A laser head turns on top of a floor robot; this fixed part carries its bearing, motor and guard. Sizes are in mm from the head's axis, heights from the plane where the part meets four bosses of the robot's cover, at radius 50 and 0, 120, 240 and 275°, drilled for 2.9 screws from below. The bearing is 25 by 37 by 7, held by its inner ring from height 0.5. Inside it a coupler 18 across stands on the part, its wires leaving at (0, −7). The motor hangs below at radius 54 and 300°: 24.4 across, with a 6.4 boss and two M2 holes 17 apart. An index sensor stands at radius 24.3 and 255°. The turret guard has three feet at radius 41.3, at 0, 120 and 240°, with 2.2 screws. An air duct passes 4.2 below, also under the boss at 120°, and the turning head comes down to 1.0 above. The head weighs 70 g. 60,000 a year.

With a duct 4.2 mm below and the turning head 1.0 mm above, the base has to be a thin plate. I make it 1.8 mm thick, which leaves 2.4 mm over the duct. That is too little for a usual cover screw at 120°: the pan head of a 2.9 screw is 2.4 mm high and would touch the duct. So I choose 2.9 screws with a low head, flat underneath (not countersunk) and at most 1.6 mm high, which leaves 0.8 mm. All four cover screws are of this kind, so that none can be mixed up. The guard's feet pass knocks into it, so it is moulded in PC-ABS, which is tougher than ABS.

The plate is a disc 80 mm across with an arm out to the motor and four ears. Three ears lie at the same angles as the guard's feet, so a knock goes almost straight from foot to cover.

A sleeve in the middle carries the bearing. A step lifts the inner ring 0.5 mm clear of the plate, so the outer ring can turn. The sleeve is straight for 2.8 mm and then tapers, which locates the ring where it seats and lets it slide on easily. At 24.9 mm across in a 25 mm bore it doesn't grip the ring, which is glued on with epoxy. It is hollow, with room for the coupler. Slots pass the wires of coupler and sensor.

CAD program (OpenSCAD, mm):

```openscad
// Scanner base. The plane where it meets the cover's bosses, height 0 in the brief, is at z = 70.8 here (BASE_TOP); z points up.

$fn = 96;

PLAY = 0.05;
BAND = 2.8;
SIDES = [-1, 1];
BIG_CLEAR = 3.3;
SMALL_CLEAR = 2.6;
MOTOR_HOLES = 8.5;
CAP_POSTS = [0, 120, 240];
CAP_FOOT_R = 41.3;
BASE_Z = 69;
BASE_TOP = 70.8;
BASE_EARS = concat(CAP_POSTS, [275]);
BASE_EAR_R = 50;
SCAN_MOTOR_R = 54;
SCAN_MOTOR_AT = 300;
INDEX_R = 24.3;

function polar(r, angle, at = [0, 0]) = at + r * [cos(angle), sin(angle)];

SCAN_MOTOR = polar(SCAN_MOTOR_R, SCAN_MOTOR_AT);
SCAN_BEARING_Z = BASE_TOP + 0.5;
SCAN_MOTOR_SCREWS = [for (s = SIDES) polar(MOTOR_HOLES, SCAN_MOTOR_AT + s * 90, SCAN_MOTOR)];
COUPLER_LEAD = [0, -7];
INDEX_AT = 255;

ears = [for (a = BASE_EARS) polar(BASE_EAR_R, a)];
feet = [for (a = CAP_POSTS) polar(CAP_FOOT_R, a)];

module slot(long, wide, at = [0, 0], angle = 0) {
    translate(at)
        rotate(angle)
            hull()
                for (s = SIDES)
                    translate([s * (long - wide) / 2, 0])
                        circle(d = wide);
}

module holes(spots, d) {
    for (at = spots)
        translate(at)
            circle(d = d);
}

module plate_outline() {
    circle(d = 80, $fn = 240);
    hull() {
        circle(r = 30);
        translate(SCAN_MOTOR) circle(r = 13);
    }
    for (at = ears)
        hull() {
            translate(at) circle(r = 4.6);
            translate(at * 0.6) circle(r = 11);
        }
}

module plate() {
    translate([0, 0, BASE_Z])
        linear_extrude(BASE_TOP - BASE_Z)
            difference() {
                plate_outline();
                slot(5.4, 2.4, COUPLER_LEAD);
                slot(5.4, 2.4, polar(INDEX_R, INDEX_AT), INDEX_AT);
                holes([SCAN_MOTOR], 6.5);
                holes(SCAN_MOTOR_SCREWS, 2.3);
                holes(ears, BIG_CLEAR);        // for screws with a low flat head, at most 1.6 high: the air duct is 2.4 below
                holes(feet, SMALL_CLEAR);
            }
}

module bearing_seat() {
    z = SCAN_BEARING_Z;
    rotate_extrude($fn = 180)
        polygon([
            [10.6, BASE_TOP - 1],
            [14.2, BASE_TOP - 1],
            [14.2, z],
            [12.5 - PLAY, z],
            [12.5 - PLAY, z + BAND],
            [12.38, z + 6.4],
            [12.1, z + 6.9],
            [10.7, z + 6.9]
        ]);
}

union() {
    plate();
    bearing_seat();
}
```
